A photo eye watches panels leave a conveyor, and it needs a holder on the front rail. One per machine, 60 a year.

Measure heights from the belt's top, and distances inward from the rail's outer face. The rail's top is at +7. Its outer face has a T-slot at −16 that takes M4 nuts anywhere along it. The eye's body is 30 wide, 14 high and 36 long. Its upper face has two M4 inserts 20 apart along the rail, 24 inward. From that line the body reaches 22 back towards the rail's outer face and 14 further inward. Panels up to 45 high must pass beneath the eye.

The holder stands outside the machine's cover, where it may be knocked with 30 N at its top and is wiped with solvent.

The eye has to hang over the panel from a rail beside it, so the holder is an angle: one leg on the rail, one over the work. It is laser-cut from 2 mm stainless 304 and folded once. Solvent then has no paint to attack.

The upright leg is 38 mm wide and runs from −27 to +63 mm. With 2 mm of sheet and the eye's 14 mm, the eye's underside is at 47 mm, 2 mm above the tallest panel. The upper leg is 44 mm long. An inside bend radius of 2 mm just clears the eye's rear edge.

Two 4.5 mm holes 20 mm apart meet the slot nuts, and two more meet the eye.

The worst knock pulls the top outward. It bends the leg at its screw holes: 30 N × 79 mm / 19.3 mm³ = 123 MPa, below 304's yield of about 205 MPa.

CAD program (CadQuery, mm):

```python
"""Exit bracket. y is the height from the belt's top; inward is -z, from the upright leg's outer face, which lies 2 outside the rail's."""

import cadquery as cq

CLEAR = {3: 3.4, 4: 4.5, 5: 5.5, 6: 6.6, 8: 9, 10: 11}  # ISO 273 medium
RAIL = dict(slot_z=-16)
EYE_BRACKET = dict(wide=38, z=(-27, 63), t=2, holes=20, eye_in=26)


def sheet(x, y, t, top):
    """Sheet with its face on z = 0 and a flange of that height folded to -z at the top, inside radius t; x and y are outside sizes."""
    (y0, y1), r = y, 2 * t
    return (
        cq.Workplane("YZ")
        .moveTo(y0, 0)
        .lineTo(y1 - r, 0)
        .tangentArcPoint((y1, -r), relative=False)
        .lineTo(y1, -top)
        .lineTo(y1 - t, -top)
        .lineTo(y1 - t, -r)
        .tangentArcPoint((y1 - r, -t), relative=False)
        .lineTo(y0, -t)
        .close()
        .extrude(x / 2, both=True)
    )


def eye_bracket():
    t, holes = EYE_BRACKET["t"], EYE_BRACKET["holes"]
    return (
        sheet(EYE_BRACKET["wide"], EYE_BRACKET["z"], t, top=44)
        .copyWorkplane(cq.Workplane("XY", origin=(0, RAIL["slot_z"], 0)))
        .rarray(holes, 1, 2, 1)
        .circle(CLEAR[4] / 2)
        .cutBlind(-t)
        .copyWorkplane(cq.Workplane("XZ", origin=(0, EYE_BRACKET["z"][1], -EYE_BRACKET["eye_in"])))
        .rarray(holes, 1, 2, 1)
        .circle(CLEAR[4] / 2)
        .cutBlind(t)
    )


result = eye_bracket()
```
